An upright gearmotor drives the lift chain of a hospital vehicle. This part carries the motor on four pillars and lets a fitter tension the chain.

Datum: motor axis; the chain pulls towards -y.
- Motor: stands on top, 5.2 kg, shaft down. Flange 90 mm square with 6.6 mm holes at (±37, ±37); spigot 67.6 mm, 4 mm deep.
- Pillars: 22 mm diameter, at (±62, -10) and (±62, 35), each with an M8 screw from above.
- Chain: pulls with up to 950 N at the motor's peak, 28 mm below the part. Both runs leave the sprocket nearly along -y.
- Adjustment: at least 19 mm of chain, two pitches, so that a worn chain can lose a pair of links.
- In mid-setting it must lie within a tray opening above it, x ±78, y -54 to 58.
- Indoors, dry. 100 a year.

Everything this part does lies in one plane, so it is a flat blank: 6 mm stainless, laser-cut, with no fold or weld.

The 68 bore centres the motor's spigot. Four M6 threads at ±37 are tapped straight into the plate, so no nuts are needed beside the sprocket.

The pillar holes are slots, 21 long and 9 wide, along the chain's pull. They let the motor move 12 in all. Since both runs pull nearly the same way, that takes up almost 24 of chain, more than the two pitches asked for. The M8 screws clamp the setting.

The outline is 150 wide over the pillars and steps in to 92 at the chain end, where only the motor flange needs support. It stays inside the tray opening in mid-setting, so all four clamping screws can be reached from above.

The part in CadQuery (millimetres):

```python
"""Motor plate."""

import cadquery as cq

SILL_T = 6
MOTOR_BOLT = 37
MOTOR_SPACERS = [(x, y) for x in (-62, 62) for y in (-10, 35)]

half = [(46, -46), (46, -28), (75, -28), (75, 53)]

result = (
    cq.Workplane("XY")
    .polyline(half + [(-x, y) for x, y in half[::-1]])
    .close()
    .extrude(SILL_T)
    .edges("|Z and (<X or >X or <Y or >Y)")
    .fillet(6)
    .edges("|Z")
    .edges(cq.selectors.BoxSelector((-50, -30, -1), (50, -26, SILL_T + 1)))
    .fillet(4)
    .pushPoints([(0, 0)])
    .circle(68 / 2)
    .cutThruAll()
    .rarray(2 * MOTOR_BOLT, 2 * MOTOR_BOLT, 2, 2)
    .circle(6 / 2)
    .cutThruAll()
    .pushPoints(MOTOR_SPACERS)
    .slot2D(21, 9, 90)  # takes up the chain's slack
    .cutThruAll()
)
```
